- The top middle panel of a mower's floating shell. It frames the controls, which stand on the fixed chassis below; 20,000 a year.
- Datum, mm: x from centreline, y from rear axle (forward negative), z from ground.
- It fills an opening in the top cover from y -367 to 56, up to 117 either side. The cover's ledge lies 4.3 below the outer surface.
- Cover's screw seats, 14 below that surface, for 2.9 mm screws: (±101,-288) (±110,-205) (±36,51).
- Light strip in the front: lens 145.6 × 6.6 at z 198, held at (±58,-329).
- Bump magnet, 10 × 3: at (0,-304), underside at z 172.
- Controls: plinth x ±60, y -118 to 44, top z 205, with two rain pins at (±6,32) up to z 209; dial plate x ±46, y -258 to -134, its corners rounded to radius 22. The deck that carries them, top z 198, runs on under the well's edge.
- The shell moves 8 any way against the controls and sinks 0.4 as it does; in a hard bump from ahead it goes back 12.5 and sinks 1.1.
- Full sun, rain, hose.

This panel faces the sky all summer, so it is ASA, moulded with a 3.5 mm wall. That leaves 0.8 mm over the cover's ledge, and the edge keeps a 0.4 mm seam.

The middle is an open well. Its sides run down to about 203 mm and stay some 10 mm clear of the plinth, more than the shell's 8 mm of travel. The front stays at least 14 mm from the dial plate and its rounded corners, more than the 12.5 mm of a hard bump, and its underside, at 199.9 mm, then still passes 0.8 mm over the deck. At the rear there isn't that much room, so the edge rises to between 207 and 212 mm and passes over the plinth, about 1 mm above the rain pins at the closest.

Six bosses reach down to the cover's screw seats, so the screws come from below and none shows. Two more hold the light strip behind its slot, which has a shallow rebate round the lens.

The magnet must sit close to the chassis but move with the shell. A 13.5 mm mast carries it down to 172 mm; it is cored out above the magnet, against sink marks.

Slanted grooves surround a raised badge field on the front. Their floors follow the domed surface at a depth of about 0.6 mm, which leaves about 2.9 mm of wall. Cut straight from end to end, the longest, on the negative x side, would reach about 1.8 mm midway and leave only 1.7 mm.

CAD program (CadQuery, mm):

```python
"""Console."""

import math
import cadquery as cq

SKIN = 3.5  # wall of the shell's mouldings
SEAM_GAP = 0.4
COVER_LINES = [
    # seam with the console
    (0, -367, 186), (32, -366, 186), (58, -362, 187), (82, -354, 190), (93, -340, 202), (101, -321, 211),
    (107, -297, 215), (111, -272, 217), (114, -245, 219), (117, -217, 221), (116, -190, 223), (108, -165, 225),
    (93, -130, 228), (88, -88, 230), (87, -40, 232), (84, 10, 234), (78, 36, 235), (66, 48, 235),
    (49, 53, 236), (33, 55, 236), (17, 56, 236), (0, 56, 236),
]
CONSOLE_LINES = [
    # brow            top of the well    foot of the well
    ((0, -355, 209), (0, -303, 217), (0, -274, 203)),
    ((30, -354, 209), (24, -302, 217), (19, -273, 203)),
    ((55, -350, 209), (44, -299, 217), (36, -271, 203)),
    ((75, -342, 210), (59, -292, 218), (50, -266, 203)),
    ((87, -330, 212), (70, -282, 219), (60, -259, 203)),
    ((95, -315, 214), (77, -268, 220), (66, -249, 203)),
    ((101, -294, 217), (83, -253, 221), (69, -238, 203)),
    ((105, -270, 219), (86, -238, 222), (71, -226, 203)),
    ((108, -244, 220), (88, -222, 222), (72, -213, 203)),
    ((111, -217, 222), (89, -204, 223), (73, -199, 203)),
    ((110, -191, 224), (88, -186, 224), (73, -183, 203)),
    ((103, -167, 226), (85, -165, 226), (72, -163, 203)),
    ((89, -131, 229), (80, -130, 229), (70, -129, 203)),
    ((85, -88, 231), (78, -88, 231), (69, -88, 203)),
    ((84, -40, 233), (77, -40, 233), (69, -40, 203)),
    ((81, 9, 235), (74, 7, 235), (66, 2, 207)),
    ((75, 34, 236), (69, 29, 236), (61, 22, 210)),
    ((64, 45, 236), (60, 39, 236), (53, 31, 212)),
    ((48, 50, 237), (46, 43, 237), (41, 34, 212)),
    ((33, 52, 237), (31, 45, 237), (28, 35, 212)),
    ((17, 53, 237), (16, 46, 237), (14, 36, 212)),
    ((0, 53, 237), (0, 46, 237), (0, 36, 212)),
]
CONSOLE_SCREWS = [(101, -288), (110, -205), (36, 51)]
CUP_DEPTH = 14  # a screw's seat under the outer face
LIGHT_W, LIGHT_Z, LIGHT_H = 146, 198, 7
LIGHT_BEZEL = (2, 1)  # width and depth of the rebate round the lens
LIGHT_SCREW = (58, -329)
RIB_PITCH, RIB_DEPTH, RIB_ANGLE, RIB_END = 4.5, 0.6, 125, -243
BADGE, BADGE_H = [(0, -339, 300), (50, -334, 2), (59, -319, 2), (0, -324, 300)], 0.6
BUMP_MAGNET = (0, -304, 172)
GATE_LAND = ((-4.5, 4.5), (-366.9, -364.5), (186.6, 188.7))  # x, y and z spans of the small flat that the gate is trimmed to
PILOT, BOSS = 2.3, 6  # for 2.9 thread-forming screws


def both(half):
    """An outline from its left half, counter-clockwise."""
    return half + [(-p[0], *p[1:]) for p in half[::-1] if p[0]]


def pairs(points):
    return [(s * p[0], *p[1:]) for p in points for s in (1, -1)]


def rectangle(x0, x1, y0, y1, r=0):
    return [(x0, y0, r), (x1, y0, r), (x1, y1, r), (x0, y1, r)]


def outline(corners, z=0.0, inset=0.0):
    """A wire through counter-clockwise corners (x, y, radius), moved inward by inset."""
    runs = []
    for a, b, c in zip(corners[-1:] + corners[:-1], corners, corners[1:] + corners[:1]):
        u = cq.Vector(b[0] - a[0], b[1] - a[1], 0).normalized()
        v = cq.Vector(c[0] - b[0], c[1] - b[1], 0).normalized()
        turn = math.atan2(u.cross(v).z, u.dot(v))
        if abs(turn) < 1e-6:
            continue
        tip = cq.Vector(b[0], b[1], z) + cq.Vector(-u.y - v.y, u.x + v.x, 0) * (inset / (1 + u.dot(v)))
        if b[2]:
            r = max(b[2] - math.copysign(1, turn) * inset, 0.3)
            leg = r * math.tan(abs(turn) / 2)
            runs.append([tip - u * leg, tip + (v - u).normalized() * (r / math.cos(turn / 2) - r), tip + v * leg])
        else:
            runs.append([tip])
    edges = []
    for run, after in zip(runs, runs[1:] + runs[:1]):
        if len(run) > 1:
            edges.append(cq.Edge.makeThreePointArc(*run))
        edges.append(cq.Edge.makeLine(run[-1], after[0]))
    return cq.Wire.assembleEdges(edges)


def prism(corners, z0, z1, draft, on, inset=0.0, true_at=None):
    """The outline drawn from z0 to z1, narrowing by its draft; it is true to size at z0 or true_at."""
    lean, start = math.tan(math.radians(draft)) * math.copysign(1, z1 - z0), z0 if true_at is None else true_at
    solid = cq.Solid.makeLoft([outline(corners, z, inset + (z - start) * lean) for z in (z0, z1)], True)
    return solid.moved(cq.Location(on))


def post(at, z0, z1, d, draft=0.75):
    """A round boss or core pin from z0 to z1, d across at z1 and wider at its root."""
    height = abs(z1 - z0)
    root = d / 2 + height * math.tan(math.radians(draft))
    place, way = cq.Vector(at[0], at[1], z0), cq.Vector(0, 0, math.copysign(1, z1 - z0))
    return cq.Solid.makeCone(root, d / 2, height, place, way)


def hole(at, z0, z1, d):
    return cq.Solid.makeCylinder(d / 2, z1 - z0, cq.Vector(at[0], at[1], z0), cq.Vector(0, 0, 1))


FRONT = cq.Plane.named("XZ")  # (x, z) drawn along -y


def slopes(points):
    """Slopes of the cubic spline through a line that leaves and meets the centre plane squarely."""
    m = [cq.Vector(points[1].x, 0, 0), *(cq.Vector(0, 0, 0) for _ in points[2:]), cq.Vector(-points[-2].x, 0, 0)]
    for _ in range(12):
        for i in range(1, len(points) - 1):
            m[i] = ((points[i + 1] - points[i - 1]) * 3 - m[i - 1] - m[i + 1]) * 0.25
    return m


def line(points):
    """The stations of a line, with a point halfway between each two."""
    p = [cq.Vector(*q) for q in points]
    m = slopes(p)
    return [q for i in range(len(p) - 1) for q in (p[i], (p[i] + p[i + 1]) * 0.5 + (m[i] - m[i + 1]) * 0.125)] + [p[-1]]


def blend(patch, t):
    """The line at t (one value, or one for each point) across a patch."""
    ts = t if isinstance(t, list) else [t] * len(patch[0])
    return [a + (b - a) * s for a, b, s in zip(patch[0], patch[1], ts)]


def normals(patch, t):
    """Outward normals along that line."""
    return [m.cross(b - a).normalized() for m, a, b in zip(slopes(blend(patch, t)), *patch)]


def sunk(patch, t, depth):
    """That line, moved under the surface."""
    return [p - n * depth for p, n in zip(blend(patch, t), normals(patch, t))]


def along(patch, mm):
    """The values of t that lie mm inside the start of a patch."""
    return [mm / (b - a).Length for a, b in zip(*patch)]


def surface(patches, depth=0.0, start=0.0):
    """Bands at a depth under neighbouring patches, mitred at their creases; start trims the first."""
    bands = [[sunk(patch, 0.0 if k else start, depth), sunk(patch, 1.0, depth)] for k, patch in enumerate(patches)]
    for k in range(len(patches) - 1):
        sides = zip(patches[k][1], normals(patches[k], 1.0), normals(patches[k + 1], 0.0))
        bands[k][1] = bands[k + 1][0] = [p - (a + b) * (depth / (1 + a.dot(b))) for p, a, b in sides]
    return bands


def curve(points):
    ends = [cq.Vector(points[1].x, 0, 0), cq.Vector(-points[-2].x, 0, 0)]
    return cq.Edge.makeSpline(points, tangents=ends, parameters=list(range(len(points))), scale=False)


def level(points, z, grow=0.0):
    """A line laid flat at height z, and widened by grow."""
    flat = [cq.Vector(p.x, p.y, z) for p in points]
    middle = cq.Vector(0, (flat[0].y + flat[-1].y) / 2, z)
    return [p + (p - middle).normalized() * grow for p in flat]


def sewn(bands, closed=False):
    """The solid under bands and their mirror images. Ruled faces link the bands; the run closes on itself, or its two flat ends are capped."""
    links = [
        [a[-1], b[0]]
        for a, b in zip(bands, bands[1:] + bands[:1] * closed)
        if (a[-1][0] - b[0][0]).Length + (a[-1][20] - b[0][20]).Length > 1e-6
    ]
    faces = [cq.Face.makeRuledSurface(curve(band[0]), curve(band[1])) for band in bands + links if len(band) > 1]
    faces += [f.mirror("YZ") for f in faces]
    if not closed:
        for row in (bands[0][0], bands[-1][-1]):
            edge = curve(row)
            faces.append(cq.Face.makeFromWires(cq.Wire.assembleEdges([edge, edge.mirror("YZ")])))
    return cq.Solid.makeSolid(cq.Shell.makeShell(faces))


def backward(bands):
    return [band[::-1] for band in bands[::-1]]


# the patches of the console, and its wall
rim = line(COVER_LINES)
brow, well, foot = (line([row[k] for row in CONSOLE_LINES]) for k in range(3))
patches = [[rim, brow], [brow, well], [well, foot]]
gap = along(patches[0], SEAM_GAP)
wall = sewn(surface(patches, 0, gap) + backward(surface(patches, SKIN, gap)), closed=True)


def under_console(depth):
    """All that lies deeper than this under the console's brow and top."""
    front, top = surface(patches[:2], depth)
    return sewn([[level(front[0], 140, 7)], front, top, [level(top[-1], 195, -20)]])


def under_skin(x, y, depth):
    """The plane that lies at a depth under the outer face of the console, at a place in plan."""
    inside = cq.Edge.makeLine(cq.Vector(x, y, 100), cq.Vector(x, y, 300)).intersect(wall)
    point = max((v.Center() for v in inside.Vertices()), key=lambda p: p.z)
    normal = wall.facesIntersectedByLine((x, y, 300), (0, 0, -1))[0].normalAt(point)
    return cq.Plane(point - normal * depth, normal=normal)


def trimmed(solid, plane):
    """What lies below a plane."""
    return solid.cut(cq.Workplane(plane).rect(80, 80).extrude(50).val())


def hanging(at, z, d, depth=SKIN / 2, draft=0.75):
    """A boss that hangs from the console down to z."""
    return trimmed(post(at, under_skin(*at, 0).origin.z + 20, z, d, draft), under_skin(*at, depth))


def seat_z(at):
    return round(under_skin(*at, 0).origin.z) - CUP_DEPTH


def bosses(places):
    """The bosses that reach down to the screw seats below the console, and their pilot holes."""
    seats = [(at, seat_z(at)) for at in places]
    return [hanging(at, z, BOSS) for at, z in seats], [hole(at, z, z + 9, PILOT) for at, z in seats]


def gate_land():
    low, high = zip(*GATE_LAND)
    return cq.Workplane(origin=low).box(*(b - a for a, b in zip(low, high)), centered=False).val()


def light_slot(inset=0.0, back=339):
    corners = rectangle(-LIGHT_W / 2, LIGHT_W / 2, LIGHT_Z - LIGHT_H / 2, LIGHT_Z + LIGHT_H / 2, LIGHT_H / 2 - 0.4)
    return prism(corners, 400, back, 0.7, FRONT, inset, true_at=357)


def light_opening():
    """The slot for the lens, and the rebate round it."""
    return [light_slot(), light_slot(-LIGHT_BEZEL[0]).cut(under_console(LIGHT_BEZEL[1]))]


def groove_bed(edge, on):
    """What stays under a long groove, so that its floor follows the domed surface."""
    places = [edge.positionAt(k / 4) for k in range(5)]
    spots = [on.toLocalCoords(under_skin(p.x, p.y, RIB_DEPTH).origin) for p in places]
    floor = [cq.Vector(p.x, -2, p.z) for p in spots]
    drop = cq.Vector(0, 0, 3)
    ends = [floor[-1], floor[-1] - drop, floor[0] - drop, floor[0]]
    side = cq.Wire.assembleEdges([cq.Edge.makeSpline(floor), *(cq.Edge.makeLine(p, q) for p, q in zip(ends, ends[1:]))])
    return cq.Solid.extrudeLinear(side, [], cq.Vector(0, 4, 0)).moved(cq.Location(on))


def console_grooves():
    """The ribbing of the front panel: slanted grooves round a plain badge field."""
    outer, inner = ([p for p in blend(patches[1], t) if p.y < RIB_END] for t in (0.1, 0.9))
    half = [(round(p.x, 3), p.y) for p in outer + inner[::-1]]
    border = cq.Wire.makePolygon([cq.Vector(x, y, 0) for x, y in both(half)], close=True)
    field = cq.Face.makeFromWires(border).cut(cq.Face.makeFromWires(outline(both(BADGE))))
    way, grooves = cq.Vector(math.cos(math.radians(RIB_ANGLE)), math.sin(math.radians(RIB_ANGLE)), 0), []
    for k in range(-22, 23):
        middle = cq.Vector(0, BADGE[0][1], 0) + cq.Vector(-way.y, way.x, 0) * (k * RIB_PITCH)
        for edge in cq.Edge.makeLine(middle - way * 150, middle + way * 150).intersect(field).Edges():
            if edge.Length() > 4:
                a, b = (under_skin(p.x, p.y, RIB_DEPTH).origin for p in (edge.positionAt(0), edge.positionAt(1)))
                run = b - a
                along_groove = cq.Plane(a, run, run.cross(cq.Vector(0, 0, 1).cross(run)))
                long = edge.Length() > 20  # the dome hardly rises over a shorter one
                groove = prism(rectangle(0, run.Length, -1.1, 1.1), 2, -1 if long else 0, 8, along_groove)
                grooves.append(groove.cut(groove_bed(edge, along_groove)) if long else groove)
    return grooves


def console_features():
    """What hangs under the console, and the holes in it."""
    studs, pilots = bosses(pairs(CONSOLE_SCREWS))
    studs += [hanging(at, LIGHT_Z, BOSS) for at in pairs([LIGHT_SCREW])]
    pilots += [hole(at, LIGHT_Z, LIGHT_Z + 10, PILOT) for at in pairs([LIGHT_SCREW])]
    at, foot = BUMP_MAGNET[:2], BUMP_MAGNET[2]
    mast = trimmed(hanging(at, foot, 13.5, draft=0.5), under_skin(at[0], at[1] + 6, SKIN / 2))
    return studs + [mast], pilots + [hole(at, foot, foot + 3, 10.1), post(at, foot + 3, 213, 8, 0.5)]


added, bores = console_features()
badge = cq.Solid.extrudeLinear(outline(both(BADGE), 205, 0.8), [], cq.Vector(0, 0, 15))
badge = badge.intersect(under_console(-BADGE_H)).cut(under_console(1.5))
console = wall.fuse(*added, gate_land()).fuse(badge)
console = console.cut(*light_opening(), *bores, *console_grooves()).clean()

result = cq.Workplane(obj=console)
```
